- Inner half of the skin of a robot's bent left arm. It gives the arm its looks; a steel tube inside carries the load.
- Datum: x = 0 is the arm's middle plane, x outwards; y = 0 the upper arm's axis, ahead negative; z = 0 the forearm's axis.
- Outer half: 3 mm ABS, meeting this one at x = 0. Half depth of the common outline: 50 at z = 312, 43 at 185, 40 at 85; along the forearm 32 at y = −115, 23 at −180, 25 from −225 to −297. Rounded ends reach z = 363 and y = −323.
- Tube: 25 mm, on the axes, turning inwards through the shoulder at z = 321. The steel pad in the palm is 50 mm wide.
- Strips: printed, 18 mm wide and 2 mm thick, glued to the tube. They run round under the seam, inside both halves, with 0.1 mm left for glue.
- Torso: flat side at x = −38.
- Two 10 mm spacers rise through the palm at x = −17, y = −230 and −282.
- 300 a year; wiped daily.

The skin carries no trays, so 3 mm ABS is enough, vacuum formed over a one-sided tool. The arm is split along its middle plane, because a whole bent arm could be neither formed nor closed round the tube. The surfaces lean 4° towards the split, so the shell lifts off its tool.

The edge is trimmed 0.1 mm short of the middle plane. The halves are bonded to each other and to the strips, which hold them on the tube; the seam is filled and sanded, and the arm is painted as one.

At the shoulder the form widens towards the torso and is cut flat at x = −36.5. That opens it for the tube and leaves 1.5 mm to the torso. The same plane skims the side of the hand, where the wall is left about 1.5 mm thick at worst. The hand is wide enough inside for the steel pad. Two 10.5 mm holes let the spacers pass without touching.

The flat cut alone would run the wall out to nothing at the lower lip of the shoulder's opening, near z = 204: the last 8 mm would be under 1.5 mm thick, sharp to a wiping hand and easily cracked. So the opening is trimmed back all round to where the wall is 1.5 mm thick, at about z = 196 at its lowest. Both corners of the trimmed edge are rounded by hand to about 0.5 mm before the halves are bonded.

The part in build123d (millimetres):

```python
"""Left arm inner. In this program the forearm's axis lies at z = 900, not at z = 0; x and y are the brief's."""

import math
from functools import cache
from build123d import *

WALL = 3
FAR = 2000
ARM_ROWS = [(0, 1212, 0, 38, 95, 50, 2.7), (0, 1160, 0, 38, 62, 48, 2.4), (0, 1085, 0, 37, 37, 43, 2.1), (0, 985, 0, 36, 36, 40, 2), (-5, 958, 22, 36, 36, 40, 2),
            (-19, 936, 45, 36, 36, 40, 2), (-41, 922, 68, 36, 36, 39, 2), (-68, 916, 90, 36, 36, 38, 2), (-115, 908, 90, 34, 34, 32, 2), (-155, 902, 90, 31, 31, 25, 2.1),
            (-180, 900, 90, 30, 30, 23, 2.3), (-225, 900, 90, 37, 37, 25, 2.6), (-297, 900, 90, 38, 38, 25, 2.6)]
SHOULDER_DOME = 51
FINGER_DOME = 26
SHOULDER_X = 160
ARM_X, ARM_GAP, ARM_SEAM, ARM_DRAFT = 198, 1.5, (-0.1, 0.05), 4
ARM_LIP = 1.5  # least wall at the edge of the shoulder's opening
PALM_Z = 926
PALM_SCREWS = [(x, y) for x in (-17, 17) for y in (-230, -282)]
SLEEVE_D = 10
CLEAR = {3: 3.4, 4: 4.5, 5: 5.5, 6: 6.6, 8: 9}
SUNK_RATIO = 2.24  # head to thread, ISO 10642
SUNK_HEAD = 3 * SUNK_RATIO
UP = (0, 0, 1)


def sin(degrees):
    return math.sin(math.radians(degrees))


def cos(degrees):
    return math.cos(math.radians(degrees))


def room(x=(-FAR, FAR), y=(-FAR, FAR), z=(-FAR, FAR)):
    return Solid.make_box(x[1] - x[0], y[1] - y[0], z[1] - z[0], Plane(origin=(x[0], y[0], z[0])))


def at(x, y, z, way=UP):
    """A place whose z axis points along way."""
    return Location(Plane((x, y, z), x_dir=(0, 0, 1) if way[0] else (1, 0, 0), z_dir=way))


def eased(rows, step):
    """Rows at even steps, on curves that pass through the given ones and never overshoot them."""
    gaps = [max(abs(v - u) for u, v in zip(a, b)) for a, b in zip(rows, rows[1:])]
    rates = [[(v - u) / h for u, v in zip(a, b)] for a, b, h in zip(rows, rows[1:], gaps)]
    slopes = [rates[0], *([2 * p * q / (p + q) if p * q > 0 else 0 for p, q in zip(a, b)] for a, b in zip(rates, rates[1:])), rates[-1]]
    out, count = [], round(sum(gaps) / step)
    for i in range(count + 1):
        s, k = i * sum(gaps) / count, 0
        while k < len(gaps) - 1 and s > gaps[k]:
            s, k = s - gaps[k], k + 1
        t, h = s / gaps[k], gaps[k]
        out.append([(1 + 2 * t) * (1 - t) ** 2 * a + t * (1 - t) ** 2 * h * p + t * t * (3 - 2 * t) * b + t * t * (t - 1) * h * q
                    for a, b, p, q in zip(rows[k], rows[k + 1], slopes[k], slopes[k + 1])])
    return out


def section(x, y, z, tilt, left, right, ahead, behind, fullness, count=32, draft=(0, 0)):
    """Points round one rounded section, which is widest on its own axes. draft: of the sides, and of front and back."""
    points = []
    for k in range(count):
        angle = 45 + 360 * k / count
        r = (abs(cos(angle)) ** fullness + abs(sin(angle)) ** fullness) ** (-1 / fullness)
        u, v = r * cos(angle), r * sin(angle)
        across = u * (left + right) / 2 + u * u * (left - right) / 2
        deep = v * (behind + ahead) / 2 + v * v * (behind - ahead) / 2
        across, deep = across - u * abs(deep) * sin(draft[0]), deep - v * abs(across) * sin(draft[1])
        points.append(Vector(x + across, y + deep * cos(tilt), z - deep * sin(tilt)))
    return points


def skin(sections, inset=0):
    """A smooth solid through rising sections, its surface moved inward by inset."""
    last, wires = len(sections) - 1, []
    for i, ring in enumerate(sections):
        below, above, n = sections[max(i - 1, 0)], sections[min(i + 1, last)], len(ring)
        points = [p - (ring[(k + 1) % n] - ring[k - 1]).cross(above[k] - below[k]).normalized() * inset for k, p in enumerate(ring)]
        if i in (0, last):
            axis, middle = (ring[n // 4] - ring[0]).cross(ring[n // 2] - ring[0]).normalized(), sum(points, Vector()) / n
            points = [p - axis * (p - middle).dot(axis) for p in points]
        wires.append(Wire(Edge.make_spline(points, periodic=True, parameters=list(range(n + 1)))))
    return Solid.make_loft(wires)


@cache
def arm_body(inset):
    """The left arm with its hand, about its parting plane x = 0."""
    def dome(row, dy, dz):
        y, z, tilt, outward, inward, deep, n = row
        return [(y + dy * sin(a), z + dz * sin(a), tilt, outward * cos(a), inward * cos(a), deep * cos(a), n) for a in (20, 40, 60, 80)]

    rows = dome(ARM_ROWS[0], 0, SHOULDER_DOME)[::-1] + ARM_ROWS + dome(ARM_ROWS[-1], -FINGER_DOME, 0)
    return skin([section(0, y, z, tilt, outward, inward, deep, deep, n, draft=(0, ARM_DRAFT)) for y, z, tilt, outward, inward, deep, n in eased(rows[::-1], 13)], inset)


HOLE_REACH = 11  # each way from the outer face


def drill_shell(holes, countersunk=()):
    for place, diameter in holes:
        add(place * Solid.make_cylinder(diameter / 2, 2 * HOLE_REACH, Plane.XY.offset(-HOLE_REACH)), mode=Mode.SUBTRACT)
    for place in countersunk:
        add(place * Rot(0, 0, 20) * turned([(0, -2 * WALL), (CLEAR[3], -2 * WALL), (CLEAR[3], (CLEAR[3] - SUNK_HEAD) / 2), (SUNK_HEAD + 2, 1), (0, 1)]), mode=Mode.SUBTRACT)


def hollow(body, kept, outer=0, wall=WALL):
    """What lies in the kept room of a body's wall."""
    return (body(outer) & kept) - body(outer + wall)


def turned(profile):
    """A solid of revolution about z, from (diameter, z) corners."""
    return Solid.revolve(Face(Wire.make_polygon([(d / 2, 0, z) for d, z in profile])), 360, Axis.Z)


def arm_holes(half):
    """The palm's holes in the outer (1) or inner (-1) half of the left arm."""
    return [(at(x, y, PALM_Z - 2), SLEEVE_D + 0.5) for x, y in PALM_SCREWS if x * half > 0]


def shoulder_trim():
    """Takes off the lip that the flat cut leaves thinner than ARM_LIP; the new edge is rounded by hand."""
    bulge = arm_body(WALL) & room(x=(-FAR, SHOULDER_X + ARM_GAP - ARM_X + ARM_LIP), z=(PALM_Z, FAR))
    return Pos(-WALL, 0, 0) * Solid.extrude(bulge.faces().filter_by(Axis.X)[0], (2 * WALL, 0, 0))


@cache
def arm_half(half):
    """The halves are bonded on their strips; the seam is then filled and sanded flush, and the arm painted as one."""
    with BuildPart() as part:
        add(hollow(arm_body, room(x=(ARM_SEAM[1], FAR) if half > 0 else (SHOULDER_X + ARM_GAP - ARM_X, ARM_SEAM[0]))))
        drill_shell(arm_holes(half))
        if half < 0:
            add(shoulder_trim(), mode=Mode.SUBTRACT)
    return part.part


result = arm_half(-1)
```
